A vibratory bowl must lift loose rivets, sort them and deliver them hanging by their heads. Shank 3 x 4 mm, head 5.5 x 0.9 mm.

- The drive twists it 0.2° each way near 100 Hz; rivets climb anticlockwise.
- Drive plate: M8 thread on the axis, 5 mm dowels at y = ±25 mm.
- Rivets leave toward +x along y = -82 mm, their heads' undersides 33 mm above the drive plate.
- From x = 33 mm a chute 18 mm wide takes over, the two upright corners of its end bevelled 4.2 mm. It rests 9.2 mm below that level, on M3 screws at x = 38.5 mm, 6 mm either side of the line.
- A separate flat wiper, 4 mm thick, lies 1.2 mm above the sorting path, on two M3 screws in the wall. It sweeps off what does not hang.
- Swept rivets must fall back into the bowl.
- Room: 220 mm diameter, 60 mm high.
- Ten a year.

Sorting works by width. The climbing ledge is 10 mm wide, but the last half turn is level and only 5.4 mm wide, about one head. In its second half a slot 3.2 mm wide and 4.4 mm deep lets a shank drop in. A hanging head then passes below the wiper; anything higher is tipped onto the turn below.

Ten a year does not pay for a casting, so I start from a turned 6061 blank, 200 x 50 mm, and mill the path. Each turn lies outside the one before. The cutter therefore reaches all of it from above, and rejected rivets fall inward.

The ledge climbs 24 mm from a 9 mm floor, with slopes below 2°. Around the last half turn the wall is 15 to 20 mm thick, which leaves room for the wiper's seat, its M3 threads and a notch for the chute. Aluminium keeps the shaken mass low.

CAD program (build123d, mm):

```python
"""Left bowl."""

import functools
import itertools
import math
from build123d import *

PITCH = {2.5: 0.45, 3: 0.5, 4: 0.7, 5: 0.8, 6: 1, 8: 1.25, 10: 1.5, 14: 2, 16: 2}
CLEAR = {2.5: 2.7, 3: 3.4, 4: 4.5, 5: 5.5, 6: 6.6, 8: 9, 10: 11, 16: 17.5}
LEAD_IN = 0.3
SHANK_ROOM = 4.4
HEAD_ROOM = 1.2
FEEDER_Y = 82
BOWL_D = 200
BOWL_TALL = 50
BOWL_FLOOR = 9
BOWL_DOWEL_Y = 25
LEDGE, HALF_RISES = 10, (4, 4, 4, 5, 7, 0)  # the spiral's half turns; the last is level, and sorts
SORT_R, SORT_WALL, SORT_SLOT, SORT_RAIL = FEEDER_Y - LEDGE / 4, 3, 3.2, 0.8  # its slot's radius, the wall's distance from it, its width and its inner rail
SORT_LEDGE = SORT_WALL + SORT_SLOT / 2 + SORT_RAIL
WIPER_R = 93
WIPER_START = 218
WIPER_SCREW_R = 88.5
WIPER_SCREWS = (228, 280)
OUTLET_Z, OUTLET_X, OUTLET_SCREW, OUTLET_STEP = BOWL_FLOOR + sum(HALF_RISES), 33, (38.5, 6), 0.2
WALL_END_X = 36  # beside the outlet the bowl's wall ends in a land 2 wide
WIPER_Z = OUTLET_Z + HEAD_ROOM
CHUTE_T = 9
CHUTE_UNDER = 9
CHUTE_BEVEL = 4.2
CHUTE_SEAT_Z = OUTLET_Z - OUTLET_STEP - CHUTE_UNDER
UP = (0, 0, 1)
DOWN = (0, 0, -1)
UNDER = (Align.CENTER, Align.CENTER, Align.MAX)
CUT = Mode.SUBTRACT


def both(offset, middle=0):
    return (middle - offset, middle + offset)


def grid(*axes):
    """Every combination of the given x, y and z values."""
    return list(itertools.product(*(a if isinstance(a, (tuple, list)) else [a] for a in axes)))


def ring(radius, angles, z):
    return [(radius * math.cos(math.radians(a)), radius * math.sin(math.radians(a)), z) for a in angles]


def facing(points, way=UP):
    return [Plane(p, z_dir=way).location for p in points]


def block(x, y, z, mode=Mode.ADD):
    """A box between two x, two y and two z values."""
    with Locations((min(x), min(y), min(z))):
        Box(abs(x[1] - x[0]), abs(y[1] - y[0]), abs(z[1] - z[0]), align=Align.MIN, mode=mode)


def turned(profile, hollow=None):
    """A body of revolution about z through (diameter, z) points; hollow gives the radius of the arc that starts at a point."""
    points = [(d / 2, z) for d, z in profile]
    with BuildSketch(Plane.XZ) as section:
        if hollow:
            with BuildLine():
                for corner, start, end in zip(profile, points, points[1:] + points[:1]):
                    if corner in hollow:
                        RadiusArc(start, end, hollow[corner])
                    else:
                        Line(start, end)
            make_face()
        else:
            Polygon(*points, align=None)
    revolve(section.sketch, Axis.Z)


def drilled(d, depth, points=((0, 0, 0),), way=UP):
    """Holes into the face that looks along way."""
    with Locations(*facing(points, way)):
        Cylinder(d / 2, depth, align=UNDER, mode=CUT)


def reamed(d, depth, points, way=UP):
    with Locations(*facing(points, way)):
        Cylinder(d / 2, depth, align=UNDER, mode=CUT)
        Cone(d / 2, d / 2 + LEAD_IN, LEAD_IN, align=UNDER, mode=CUT)


def tapped(size, depth, points, way=UP, blind=False):
    """Threads at their major diameter; a blind one is drilled three pitches deeper."""
    drilled(size, depth, points, way)
    if blind:
        drilled(size - PITCH[size], depth + 3 * PITCH[size], points, way)


def walk(legs, heading=0):
    """Where a path from the origin ends. A leg is a length, or (radius, degrees to the left)."""
    place = Rot(0, 0, heading)
    for leg in legs:
        if isinstance(leg, tuple):
            radius = math.copysign(*leg)
            place = place * Pos(0, radius) * Rot(0, 0, leg[1]) * Pos(0, -radius)
        else:
            place = place * Pos(leg, 0)
    return place


def lane(legs, right, left, heading=0):
    """The strip between two offsets from such a path."""
    def point(done, offset):
        return (walk(done, heading) * Pos(0, offset)).position

    with BuildSketch() as strip:
        with BuildLine():
            for offset, (k, leg) in itertools.product((right, left), enumerate(legs)):
                start, end = point(legs[:k], offset), point(legs[:k + 1], offset)
                if isinstance(leg, tuple):
                    ThreePointArc(start, point(legs[:k] + [(leg[0], leg[1] / 2)], offset), end)
                else:
                    Line(start, end)
            for done in ([], legs):
                Line(point(done, right), point(done, left))
        make_face()
    return strip.sketch


def solid_of(profile):
    return [(0, profile[0][1]), *profile, (0, profile[-1][1])]


BOWL_PROFILE = [(BOWL_D - 4, 0), (BOWL_D, 2), (BOWL_D, BOWL_TALL - 0.5), (BOWL_D - 1, BOWL_TALL)]


def half_turns():
    """Each half turn of the spiral, from the floor up: its centre's y, its wall's radius, its start angle, height and rise."""
    last = FEEDER_Y + SORT_WALL
    walls = [last - SORT_LEDGE - k * LEDGE / 2 for k in reversed(range(len(HALF_RISES) - 1))] + [last - LEDGE / 2, last]
    return [((end - start) / 2 * (-1) ** k, (start + end) / 2, 180 * k - 90, BOWL_FLOOR + sum(HALF_RISES[:k]), rise)
            for k, (start, end, rise) in enumerate(zip(walls, walls[1:], HALF_RISES))]


SORTER = Pos(0, SORT_R - FEEDER_Y)  # the centre of the last half turn
WIPER_HOLES = [tuple((SORTER * Pos(p)).position)[:2] for p in ring(WIPER_SCREW_R, WIPER_SCREWS, 0)]


def sorting_lane(turn, right, left):
    """A strip along the slot's line, over so many degrees and on to the outlet."""
    return SORTER * Rot(0, 0, -turn) * Pos(0, -SORT_R) * lane([(SORT_R, turn), OUTLET_X + 1], right, left)


def bowl_floor():
    with BuildSketch() as floor:
        with BuildLine():
            for y, radius, start, *_ in half_turns()[:2]:
                CenterArc((0, y), radius - LEDGE, start, 180)
            y, radius = half_turns()[0][:2]
            Line((0, y - radius), (0, y - radius + LEDGE))
        make_face()
    return floor.sketch


def bowl_notch():
    """The chute's seat, open to the rim"""
    with BuildSketch() as notch:
        with Locations((OUTLET_X, CHUTE_T + 0.1 - FEEDER_Y)):
            RectangleRounded(BOWL_D / 2, BOWL_D / 4, CHUTE_BEVEL, align=(Align.MIN, Align.MAX))
    return notch.sketch


def wiper_seat(play):
    start = ring(BOWL_D, [WIPER_START], 0)[0][:2]
    with BuildSketch() as seat:
        Circle(WIPER_R)
        Polygon((0, 0), start, (OUTLET_X - 0.2, start[1]), *grid((OUTLET_X - 0.2, 0), SORT_LEDGE - SORT_R), align=None, mode=Mode.INTERSECT)
        fillet(seat.vertices().sort_by(Axis.X)[0], 4)
        if play:
            offset(amount=play, kind=Kind.INTERSECTION)
    return SORTER * seat.sketch


@functools.cache
def make_left_bowl():
    """Rivets climb anticlockwise onto a ledge one head wide. Those that drop shank first into its slot pass under the wiper, and leave toward +x."""
    with BuildPart() as bowl:
        turned(solid_of(BOWL_PROFILE))
        for y, radius, start, z, rise in half_turns()[:-1]:
            foot = Pos(0, y, z) * Rot(0, 0, start)
            with BuildSketch(foot * Plane.XZ.location):
                with Locations((radius, 0)):
                    Rectangle(LEDGE + 1, BOWL_TALL, align=(Align.MAX, Align.MIN))
            sweep(path=foot * Edge.make_helix(2 * rise, rise, radius - LEDGE / 2), is_frenet=True, mode=CUT)
        extrude(Pos(0, 0, BOWL_FLOOR) * bowl_floor(), amount=BOWL_TALL, dir=UP, mode=CUT)
        extrude(Pos(0, 0, OUTLET_Z) * sorting_lane(180, -SORT_WALL, CHUTE_T + 0.1), amount=BOWL_TALL, dir=UP, mode=CUT)
        block((OUTLET_X, OUTLET_X + 5), (-FEEDER_Y, CHUTE_T + 0.1 - FEEDER_Y), (OUTLET_Z, BOWL_TALL), CUT)
        block((0, WALL_END_X), (-FEEDER_Y, 0), (OUTLET_Z, BOWL_TALL), CUT)
        with BuildSketch(Plane.XY.offset(OUTLET_Z - SHANK_ROOM)):
            add(sorting_lane(90, *both(SORT_SLOT / 2)))
            with Locations(SORTER * Pos(-SORT_R, 0)):
                Circle(SORT_SLOT / 2)
        extrude(amount=BOWL_TALL, dir=UP, mode=CUT)
        extrude(Pos(0, 0, WIPER_Z) * wiper_seat(0.3), amount=BOWL_TALL, dir=UP, mode=CUT)
        extrude(Pos(0, 0, CHUTE_SEAT_Z) * bowl_notch(), amount=BOWL_TALL, dir=UP, mode=CUT)
        tapped(3, 10, grid(OUTLET_SCREW[0], both(OUTLET_SCREW[1], -FEEDER_Y), CHUTE_SEAT_Z) + [(*p, WIPER_Z) for p in WIPER_HOLES], blind=True)
        reamed(5, BOWL_FLOOR, grid(0, both(BOWL_DOWEL_Y), 0), DOWN)
        drilled(CLEAR[8], BOWL_FLOOR, way=DOWN)
    return bowl.part


result = make_left_bowl()
```
